- Carries the two pan limit switches of a stage light and steadies the tip of the stop post beside them.
- Datum: pan axis at (0, 0), x toward the post. The upper face lies 50 mm below the top plate.
- Two M4 pillars come down at (90.5, 16.5) and (67, -53.5).
- Post: 10 mm round at (75, 0), with a shoulder on the upper face. It takes up to 160 N sideways.
- Switches lie flat on the upper face, each on two M2 × 8 screws through a 6.4 mm body, at (49.0, ±8.9) and (58.5, ±8.9).
- A gear of 37 mm radius turns at the same height.
- A 5 mm striker pin also passes at this height, on a radius of 62.5 mm. It comes to within 20° of the x axis on either side.
- The pin stands on a stop finger, 3 mm thick, that turns 1.5 mm below the plate. The finger reaches out to a radius of 77 mm and meets the post there.
- Indoors. 50 needed a year.

The striker pin decides the outline. It sweeps from 60 to 65 mm radius everywhere except the 40° round the post, yet both pillars stand outside that ring. So the plate is a narrow tongue, 30 mm wide, where it carries the switches, and it spreads to the pillars only beyond 70 mm. At the end of travel the pin is still 3.9 mm from the tongue's edge. The inner end stops at x = 42, which is 5 mm from the gear.

The M2 screws reach 1.6 mm past the switch bodies. Steel 2 mm thick takes that as four turns of thread, tapped straight into the plate, with no nuts underneath where the finger passes.

The post's hole is 10.2 mm, so the post is backed up after 0.1 mm of bending.

The part is flat, so laser cutting gives outline and holes at once. Tapping, tumbling and zinc plating follow.

The part in CadQuery (millimetres):

```python
"""Switch plate."""

from math import cos, radians, sin
import cadquery as cq

PAN_TRAVEL = 320
SHEET = 2
CLEAR = {3: 3.4, 4: 4.5, 5: 5.5, 6: 6.6}
SWITCH_TIP = 14
SWITCH_PRESS = 1
SWITCH_HOLES = [(-5 + x, 3) for x in (-4.75, 4.75)]
PIN_D = 5
POST_R = 75
STRIKER_R = 62.5
POST_D = 10
PILLARS = [(90.5, 16.5), (67, -53.5)]


def polar(r, angle):
    return r * cos(radians(angle)), r * sin(radians(angle))


def outline(points, thickness):
    """A plate through corners (x, y, radius)."""
    plate = cq.Workplane("XY").polyline([(x, y) for x, y, _ in points]).close().extrude(thickness)
    for x, y, radius in points:
        plate = plate.edges(cq.selectors.NearestToPointSelector((x, y, thickness / 2))).fillet(radius)
    return plate


FLANK = SWITCH_TIP - SWITCH_PRESS
STRIKER_END = polar(STRIKER_R, 180 - PAN_TRAVEL / 2)  # at the end of travel, along and across the line to the post
PAN_SWITCH = (STRIKER_END[0], STRIKER_END[1] - PIN_D / 2 - FLANK)  # one of the pair, from that line; the other is turned over it


def switch_holes(switch):
    """The fixing holes of a pair of limit switches."""
    return [(switch[0] + x, side * (switch[1] + y)) for x, y in SWITCH_HOLES for side in (-1, 1)]


result = (
    outline([(42, -15, 3), (42, 15, 3), (72, 15, 5), (97, 27, 8), (98, 8, 8), (72, -63, 6), (57, -58, 6), (70, -15, 3)], SHEET)
    .faces(">Z")
    .workplane(origin=(0, 0, SHEET))
    .pushPoints(PILLARS)
    .hole(CLEAR[4])
    .pushPoints([(POST_R, 0)])
    .hole(POST_D + 0.2)
    .pushPoints(switch_holes(PAN_SWITCH))
    .hole(2)
)
```
